We need 120 right-handed propellers a year for the starboard thruster of a small survey boat. Each should give 100 N at 5,300 rpm from a motor that peaks at 1.6 N m, and still pull at 4 m/s. The water may be salt and carry grit.

It turns in a duct of 77 mm bore and goes round the motor's rotor. Measured forward from the fixed vanes behind it:
- rotor: after face at 6, magnet ring 38 across, ending at 43;
- the fixed motor flange starts at 47;
- the bodies ahead and astern are 42 across; the after one has a hollow in its forward face, 32 across and 6 deep, which clears the screws' button heads, 1.65 high;
- the rotor's face has two M3 threads, 10 mm off the axis on opposite sides, and two 4 mm cooling outlets at right angles to them, equally far out;
- a 5 mm shaft end stands 4 mm out of that face, with a clip 9 across and 0.7 thick at its root.

Thin blades with a 1 mm tip gap must keep their shape, so the propeller is 6061 aluminium: turned from bar, its three blades milled from both sides, then anodised.

The diameter is 75. A pitch of 85 at 5,300 rpm gives 7.5 m/s, which leaves slip at 4 m/s. Just outside the hub, a blade is about 27 long, with its edges rounded, and 3 thick. A third of the thrust, taken 10 mm out from the hub, gives 333 N mm on a modulus of about 25 mm³, or 13 MPa. Fillets of 4 mm ease the roots.

The hub is a cup 42 across, flush with its neighbours, 45 long and bored 38.2 to slip over the ring. That leaves a 1.9 mm wall and 1 mm of room at each end. The 5 mm floor has clearance holes for the screws, 4 mm holes for the cooling water, and a 5.4 hole with a shallow recess for shaft and clip.

The model, in CadQuery:

```python
"""Starboard propeller."""

import math
import cadquery as cq


def sin(degrees):
    return math.sin(math.radians(degrees))


def cos(degrees):
    return math.cos(math.radians(degrees))


CLEAR = {3: 3.4, 4: 4.5, 5: 5.5, 6: 6.6}
PROP_D = 75
PROP_PITCH = 85
BLADES = 3
BLADE_Z, BLADE_ROOT_R, BLADE_SECTIONS = 35, 4, [(15, 33, 3.6), (22, 36, 3), (30, 40, 2.2), (38, 33, 1.4)]  # radius, chord before the edges are rounded, thickness
DUCT_L = 74
BODY_D = 42  # nose cone, stator base, propeller cup and tail cone
CUP_Z = 13
CUP_END = 58
ROTOR_Z = 18
RING_D = 38
PROP_SCREW_R = 10
FLUSH_D = 4
PROP_HOLE = 5.4
CLIP_ROOM = (10, 1)


def half_section(*points):
    """The half section of a round piece about Z, from diameters and heights."""
    return cq.Workplane("XZ").polyline([(d / 2, z) for d, z in points]).close()


def make_starboard_propeller():
    """Right-handed. Its cup slips over the magnet ring. Z runs forward; its zero lies 12 behind the vanes' forward ends, from which the brief measures."""
    foils = []
    for radius, chord, thickness in BLADE_SECTIONS:
        angle = math.degrees(math.atan(PROP_PITCH / (math.tau * radius)))
        plane = cq.Plane(origin=(radius, 0, BLADE_Z), xDir=(0, cos(angle), sin(angle)), normal=(1, 0, 0))
        foil = (
            cq.Workplane(plane)
            .moveTo(-chord / 2, 0)
            .threePointArc((0, thickness / 2), (chord / 2, 0))
            .threePointArc((0, -thickness / 2), (-chord / 2, 0))
            .close()
            .val()
        )
        foils.append(foil.fillet2D(thickness / 4, foil.Vertices()))
    disc = cq.Workplane("XY").circle(PROP_D / 2).extrude(DUCT_L).rotate((0, 0, 0), (0, 0, 1), 180)
    blade = cq.Workplane(obj=cq.Solid.makeLoft(foils)).intersect(disc)

    propeller = (
        cq.Workplane("XY", origin=(0, 0, CUP_Z))
        .circle(BODY_D / 2)
        .extrude(CUP_END - CUP_Z)
        .rotate((0, 0, 0), (0, 0, 1), 180)
    )
    for i in range(BLADES):
        propeller = propeller.union(blade.rotate((0, 0, 0), (0, 0, 1), i * 360 / BLADES))

    def at_root(edge):
        """Whether an edge is part of a blade's outline on the cup."""
        ends = (edge.startPoint(), edge.endPoint())
        return edge.geomType() not in ("CIRCLE", "LINE") and all(math.hypot(p.x, p.y) < BODY_D / 2 + 0.1 for p in ends)

    propeller = propeller.edges().filter(at_root).fillet(BLADE_ROOT_R)

    bore = RING_D + 0.2
    propeller = propeller.cut(
        half_section((0, ROTOR_Z), (bore, ROTOR_Z), (bore, CUP_END - 0.5), (bore + 1, CUP_END), (0, CUP_END))
        .revolve(360, (0, 0, 0), (0, 1, 0))
    )
    return (
        propeller.copyWorkplane(cq.Workplane("XY", origin=(0, 0, ROTOR_Z)))
        .pushPoints([(0, 0)])  # room for the shaft's end and its clip
        .cboreHole(PROP_HOLE, CLIP_ROOM[0], CLIP_ROOM[1])
        .pushPoints([(-PROP_SCREW_R, 0), (PROP_SCREW_R, 0)])
        .hole(CLEAR[3])
        .pushPoints([(0, -PROP_SCREW_R), (0, PROP_SCREW_R)])
        .hole(FLUSH_D)
    )


result = make_starboard_propeller()
```
